- Keeps the inner rings of two ball bearings apart inside a wheel hub.
- Bearings: size 6205, 25 mm bore, inner ring 33.6 mm outside. Their outer rings rest against stops whose faces are 64 mm apart: circlips DIN 472, 52 x 2, which leave an opening of about 47 mm, and less at their lugs.
- The hub's bore between the bearings is 52 mm. The axle is 24.98 mm and is pushed in last, when the spacer can no longer be seen or reached.
- Tightening the axle to 150 N m squeezes rings and spacer together with about 37 kN.
- Sealed, greased space.
- 100 a year.

If the inner rings stood closer together than the outer ones, clamping would load the balls sideways. So the spacer is exactly 64 mm long, the distance between the stops, with both ends turned square.

The bore is 25.1 mm, a free fit on the axle. The outside is 32 mm, just inside the ring's 33.6, so it presses on the inner ring only. At the chamfered ends 269 mm² remain, and 37 kN gives 138 MPa, which C45 carries without yielding.

A plain sleeve would drop onto the circlips, and the axle's end would hit its face. A rib of 50 mm diameter and 4 mm width at mid-length holds it within 1 mm of the axis, and 0.5 mm chamfers in the bore help the axle in. The rib does not pass a fitted circlip, so the spacer goes into the hub before the second circlip, which slips over the 32 mm body. It is turned from bar and zinc-plated.

CAD program (FreeCAD, mm):

```python
"""Bearing spacer. The rib keeps it within 1 of the hub's axis until the axle comes."""

import FreeCAD as App
import Part
from FreeCAD import Vector

BEARING_AT = 32
SPACER_D, SPACER_RIB, SLEEVE_BORE = 32, (50, 4), 25.1


def half_section(*points):
    """Half of a round piece, as (radius, z) corners."""
    corners = [Vector(x, 0, z) for x, z in points]
    return Part.Face(Part.makePolygon(corners + corners[:1]))


bore, r, rib, half = SLEEVE_BORE / 2, SPACER_D / 2, SPACER_RIB[0] / 2, SPACER_RIB[1] / 2
section = half_section((bore, 0), (rib, 0), (rib, half), (r, half), (r, BEARING_AT), (bore + 0.5, BEARING_AT), (bore, BEARING_AT - 0.5))
spacer = section.revolve(Vector(0, 0, 0), Vector(0, 0, 1), 360)
spacer = spacer.fuse(spacer.mirror(Vector(0, 0, 0), Vector(0, 0, 1)))

result = spacer
Part.show(result)
```
